Closes one end of a gripper's air cylinder and serves as the piston's stop. Depths are from the body's end face.

- Seat: 18 mm bore, 4.2 mm deep, then a 14.3 mm cylinder.
- Air at up to 7 bar enters through a small hole in the seat's floor, 8.4 mm off the axis, and must get past to the cylinder.
- The piston stops on the cap at a depth of 3.8 mm; its flat end face spans 9.6 to 12.9 mm in diameter.
- A closing spring, 8.5 mm outside and pushing with up to 12 N, needs a seat that reaches 2.6 mm beyond the stop face.
- Held by a spiral retaining ring 0.5 mm thick, 15.2 mm inside, whose groove starts 0.8 mm deep.
- Sealed by a 16 x 1 mm O-ring. Nothing may stand out of the end face.
- 5 to 100 °C; 2,000 a year.

Air on the 18 mm seat pushes with 0.7 MPa x 254 mm² = 178 N, and the spring adds 12 N. That is light work for 6061-T6, turned from bar and hard anodised.

The flange is 17.9 mm across and 2.5 mm thick. Its inner face lies at the stop depth, which leaves a 0.4 mm gap over the seat's floor for the air.

The spring's pocket is 9 mm wide and 2.6 mm deep, so it would break through the flange. A 13.5 mm boss on the outside closes it with a 1.2 mm floor. The boss passes through the retaining ring and ends flush with the body, while the ring bears on the flange around it.

The O-ring groove has a 16.4 mm root. That leaves 0.8 mm to the seat for a 1 mm cord, a squeeze of 20%.

The model, in CadQuery:

```python
"""Cap. Along z from its inner face."""

import cadquery as cq

LEAD_IN = 0.3
CAP_SEAT_D = 18
RING_MARGIN = 0.8
RING_T = 0.5
BOSS_D, BOSS_R = 13.5, 0.5
BOSS_H = RING_MARGIN + RING_T
CAP_D, CAP_T, CAP_POCKET_DEPTH = CAP_SEAT_D - 0.1, 2.5, 2.6
ORING_CORD = 1
ORING_ROOT_D = 16.4
ORING_GROOVE_W = 1.3
SPRING_POCKET_D = 9

oring_groove = (
    cq.Workplane("XY", origin=(0, 0, (CAP_T - ORING_GROOVE_W) / 2))
    .circle(ORING_ROOT_D / 2 + ORING_CORD)
    .circle(ORING_ROOT_D / 2)
    .extrude(ORING_GROOVE_W)
)

cap = (
    cq.Workplane("XY")
    .circle(CAP_D / 2)
    .extrude(CAP_T)
    .faces("<Z")
    .edges()
    .chamfer(LEAD_IN)
    .faces(">Z")
    .workplane(origin=(0, 0, 0))
    .circle(BOSS_D / 2)
    .extrude(BOSS_H)
    .faces(">Z")
    .edges()
    .fillet(BOSS_R)
    .cut(oring_groove)
    .faces("<Z")
    .workplane(origin=(0, 0, 0))
    .hole(SPRING_POCKET_D, CAP_POCKET_DEPTH)
)

result = cap
```
